Each leg of a motion platform ends in an eye whose 15 mm journal must swivel in a fixed housing. This part is that housing, fixed in an aluminium wall. Datum: the wall's outer face, on the journal's axis.

- Wall: 10 mm thick, with a 24.2 mm hole square to it. Behind it there is room for an M24 × 1.5 nut.
- Journal: its shoulder stands 24 mm outside the datum. Its thrust washer lies 25.2 mm inside, which includes 0.2 mm of end play.
- Bearings: two flanged dry bushes, 15 × 17 × 9 mm, flange 23 × 1 mm, with up to 1 mm radius under the flange. One flange takes push, the other pull.
- Load: 1,571 N in any direction, applied 59 mm outside the datum and reversing.
- The neighbouring housing is 67 mm away.
- Dry laboratory; 12 a year.

Load 59 mm out on a short journal makes bearing spacing the main question. I put one bush at each end of a 47 mm sleeve, with their centres 40 mm apart. The outer one then carries 1,571 × 79.5 / 40 = 3.1 kN, or 23 MPa on 15 × 9 mm.

The part is turned from hexagon bar in free-cutting steel and zinc plated. The 30 mm hexagon, 11 mm high, is both the shoulder against the wall and the spanner grip. Beyond it the body is 25 mm across and ends at 23 mm. A 24 mm spigot reaches 24 mm inward; its first 7 mm stay plain to centre in the wall, and the rest is threaded for the nut.

Just under the hexagon the bending is 3,122 × 19.5 = 61 N m, about 60 MPa. One 17 mm bore runs right through, so both seats are reamed in one pass and lie in line. Its ends are chamfered 1 mm to clear the radius under the bushes' flanges.

The model, in build123d:

```python
"""Swivel sleeve."""

import math
from build123d import *

SLEEVE_HEX, SLEEVE_HEX_LENGTH = 30, 11
SLEEVE_D, SLEEVE_LENGTH = 25, 23
SLEEVE_THREAD = 24
SLEEVE_SPIGOT = 24
BUSH_D = 17
BUSH_BEND = 1  # the largest radius under a bush's flange; each seat is chamfered by as much
LEAD_IN = 0.5
UP = (Align.CENTER, Align.CENTER, Align.MIN)
DOWN = (Align.CENTER, Align.CENTER, Align.MAX)


def half_section(*points):
    """A closed outline of (radius, z) points, to be revolved about z."""
    with BuildSketch(Plane.XZ) as section:
        Polygon(*points, align=None)
    return section.sketch


def rims(part, diameter, *levels):
    """The circular edges of that diameter at those heights."""
    circles = part.edges().filter_by(GeomType.CIRCLE)
    return [e for e in circles if abs(2 * e.radius - diameter) < 1e-3 and any(abs(e.center().Z - z) < 1e-3 for z in levels)]


def hexagon(flats, z, height):
    """A hexagon with its corners turned off at 30 degrees."""
    corner = flats / math.sqrt(3)
    bevel = (corner - flats / 2 + 0.2) * math.tan(math.radians(30))
    with BuildPart() as prism:
        with BuildSketch(Plane.XY.offset(z)):
            RegularPolygon(corner, 6)
        extrude(amount=height)
        revolve(half_section((0, z), (flats / 2 - 0.1, z), (corner + 0.1, z + bevel), (corner + 0.1, z + height - bevel), (flats / 2 - 0.1, z + height), (0, z + height)), Axis.Z, mode=Mode.INTERSECT)
    return prism.part


with BuildPart() as sleeve:
    add(hexagon(SLEEVE_HEX, 0, SLEEVE_HEX_LENGTH))
    Cylinder(SLEEVE_D / 2, SLEEVE_LENGTH, align=UP)
    Cylinder(SLEEVE_THREAD / 2, SLEEVE_SPIGOT, align=DOWN)
    Hole(BUSH_D / 2)
    chamfer(rims(sleeve, SLEEVE_THREAD, -SLEEVE_SPIGOT), 2 * LEAD_IN)
    chamfer(rims(sleeve, BUSH_D, -SLEEVE_SPIGOT, SLEEVE_LENGTH), BUSH_BEND)
    chamfer(rims(sleeve, SLEEVE_D, SLEEVE_LENGTH), LEAD_IN)

result = sleeve.part
```
